Design the underside of a quadcopter's body, which also carries its sliding battery; we need 2,000 a year. In mm, with x forward and z up from the ground, it closes a rim at z 56 that is 56 wide and runs from x -92 to 80, and clamps a 1.6 mm board there with M2 screws at x -84 and 42, y ±22; a 10 mm camera barrel looks down through it at x 54, y 0, and a 5 mm slot in the nose wall at y 8, open from z 56 to 66.5 under the grommet of the gimbal's cable, must be shut. The 0.48 kg pack comes on from behind with two inward lips, whose edges lie at y ±14.6 at x -92 and ±15.6 at x 24, undersides at z 44.6 and 45.6, tops at 47.7 and 46.7, over a channel 2.5 wider each side and down to z 39.4 and 38.4; in flight the pack hangs, and on the ground the other 0.85 kg stands on it.

Two rails do the carrying. Each has a toe that reaches about 2.2 mm under the pack's lip, and a ledge over the lip on which the aircraft stands when landed. Clearance is 0.03 mm under the lip and 0.25 mm above and beside it, and the rails follow the lips' taper, so the pack runs loose at first and fits closely only when home. The rear tips are wedges, 7 mm long and drawn in by up to 2 mm, which find the channel by feel.

Rails and shell are one moulding in PA6-GF30, stiff enough for the toes. Two slides in the mould form the grooves. The shell is 1.3 mm thick. Screw heads sink into 4.5 mm wells, clear of the pack, on seats 1.3 mm thick under the board. The camera looks out through a 10.5 mm hole in a low collar, and an upright tongue fills the slot in the nose wall as the cover closes.

The model, in FreeCAD:

```python
"""Belly cover."""

import math

import FreeCAD as App
import Part
from FreeCAD import Vector

DRAFT = 1  # degrees
SHELL = 1.3  # wall of moulded covers
CLEAR = {1.6: 1.8, 2: 2.3, 2.2: 2.5, 2.5: 2.8, 3: 3.3}  # clearance holes
HEAD_WELL = 4.5
SIDES = (1, -1)  # left, right
TAIL_X, NOSE_X, HALF_W, CORNER_R = -92, 80, 28, 4
BELLY_Z = 48
SILL_Z = 56
DECK_Z = 71
COLUMNS = [(x, s * 22) for x in (-84, 42) for s in SIDES]
EYE_X = 54
GIMBAL_PORT, GIMBAL_PORT_D = (NOSE_X, 8, 69), 5  # a slot from the sill, so that the gimbal comes off with its plug
BOARD_T = 1.6
POWER_Z = SILL_Z - BOARD_T
RAIL_X, RAIL_LEAD, RAIL_GATHER = (-78, 24), 7, 2  # the rails start as wedges, and the pack's lips are flared
PACK_SEAM = -101
PACK_TOP = 47.8
PACK_DRAFT = 0.5
TRACK_Y, LIP_Y, LIP_Z, FOOT_Z = (17, 19.4), 14.5, 44.5, 42.3  # the pack's rail track at its rear end
FISHEYE_D = 10
Z = Vector(0, 0, 1)


def slope(depth, degrees=DRAFT):
    return depth * math.tan(math.radians(degrees))


def both_sides(half):
    """A symmetric run of corners from those with a positive first figure."""
    return [*half, *[(-p[0], *p[1:]) for p in reversed(half) if p[0]]]


def outline(points):
    """A closed polygon."""
    return Part.makePolygon([*points, points[0]])


def panel(xs, ys, z):
    return outline([Vector(xs[0], ys[0], z), Vector(xs[1], ys[0], z), Vector(xs[1], ys[1], z), Vector(xs[0], ys[1], z)])


def across(x, corners):
    """Sections in y and z."""
    return outline([Vector(x, y, z) for y, z in corners])


def posts(places, way, d, length, draft=0):
    """Round bosses or holes that start at these places and narrow by the draft."""
    if draft:
        return [Part.makeCone(d / 2, d / 2 - slope(length, draft), length, Vector(*p), way) for p in places]
    return [Part.makeCylinder(d / 2, length, Vector(*p), way) for p in places]


def at_z(points, z):
    return [(x, y, z) for x, y in points]


def body_plan(z, inset=0):
    """A rectangle with round corners."""
    ends = slope(DECK_Z - z) + inset
    r = CORNER_R - inset
    x0, x1, y = TAIL_X + ends + r, NOSE_X - ends - r, HALF_W - inset - r
    centres = [(x1, y), (x0, y), (x0, -y), (x1, -y)]
    arcs = [
        Part.ArcOfCircle(Part.Circle(Vector(cx, cy, z), Z, r), k * math.pi / 2, (k + 1) * math.pi / 2)
        for k, (cx, cy) in enumerate(centres)
    ]
    edges = []
    for arc, following in zip(arcs, arcs[1:] + arcs[:1]):
        edges += [arc.toShape(), Part.LineSegment(arc.EndPoint, following.StartPoint).toShape()]
    return Part.Wire(edges)


BELLY_ROWS = [(TAIL_X, 54, 25.5, 52), (TAIL_X + 3, 52.5, 25.4, 48.5), (-4, 52.5, 25.4, 48.5), (3, 50, 26.6, 48.5), (16, 50, 26.6, 48.5), (28, 54.5, 25.6, 48.5), (NOSE_X - 5, 54.5, 25.6, 48.5), (NOSE_X, 54.8, 25.5, 52.5)]
KEEL_HALF = 12  # the flat between the rails
BELLY_SEAT_Z = POWER_Z - 1.3


def belly_body(inset=0):
    sections = []
    for k, (x, knee, half, low) in enumerate(BELLY_ROWS):
        x += inset * {0: 1.3, 1: 0.5, len(BELLY_ROWS) - 2: -0.5, len(BELLY_ROWS) - 1: -1.3}.get(k, 0)
        side = HALF_W - 1.05 * inset
        corners = [(KEEL_HALF, low - 0.5 + inset), (half - 0.6 * inset, low + inset), (side - 0.15, knee + 0.4 * inset), (side, SILL_Z + inset)]
        sections.append(across(x, both_sides(corners)))
    body = Part.makeLoft(sections, True, True)
    plans = [body_plan(z, 1.05 * inset - 0.02) for z in (BELLY_Z - 2, SILL_Z + 2)]
    return body.common(Part.makeLoft(plans, True, True))


def pack_taper(x):
    """How much the battery case has drawn in at x."""
    return slope(x - PACK_SEAM, PACK_DRAFT)


def rail_section(x, side, lead=0):
    """In flight the pack's lip hangs on the shelf; on the ground the body stands on it with the ledge. At the rail's tip, lead draws all these faces back."""
    t, play = pack_taper(x), 0.25
    stem, toe = LIP_Y + t - play - 0.3 * lead, TRACK_Y[0] + t - play - lead
    foot, shelf, ledge = FOOT_Z + 0.2 * lead, LIP_Z + t - 0.03 - 0.5 * lead, PACK_TOP - t + play + 0.3 * lead
    corners = [(KEEL_HALF + 0.5, BELLY_Z + 0.8), (KEEL_HALF + 0.7, foot), (toe, foot), (toe, shelf), (stem, shelf), (stem, ledge), (toe, ledge), (toe, BELLY_Z + 0.8)]
    return across(x, [(side * y, z) for y, z in corners])


part = belly_body().cut(belly_body(SHELL))

within = belly_body(SHELL / 2)
bosses = posts(at_z(COLUMNS, POWER_Z), -Z, HEAD_WELL + 2.2, POWER_Z - BELLY_Z, -DRAFT)
part = part.fuse([boss.common(within) for boss in bosses])

for s in SIDES:
    sections = [rail_section(RAIL_X[0], s, RAIL_GATHER), rail_section(RAIL_X[0] + RAIL_LEAD, s), rail_section(RAIL_X[1], s)]
    part = part.fuse(Part.makeLoft(sections, True, True))

_, y, z = GIMBAL_PORT  # a tongue shuts the slot under the grommet
r = GIMBAL_PORT_D / 2
top = z - r
d = slope(top - SILL_Z, 0.55)
tongue = Part.makeLoft(
    [
        panel((NOSE_X - 1.6, NOSE_X - 0.35), (y - r + 0.1, y + r - 0.1), SILL_Z),
        panel((NOSE_X - 1.6 + d, NOSE_X - 0.35 - d), (y - r + 0.1 + d, y + r - 0.1 - d), top),
    ],
    True,
    True,
)
part = part.fuse(tongue)

part = part.fuse(posts([(EYE_X, 0, BELLY_Z + 0.5)], -Z, FISHEYE_D + 7, 2, 35)).removeSplitter()
part = part.cut(posts([(EYE_X, 0, BELLY_Z - 2)], Z, FISHEYE_D + 0.5, 5))
part = part.cut(posts(at_z(COLUMNS, POWER_Z), -Z, CLEAR[2], 2))
part = part.cut(posts(at_z(COLUMNS, BELLY_SEAT_Z), -Z, HEAD_WELL, 6, -DRAFT))

result = part.removeSplitter()
Part.show(result)
```
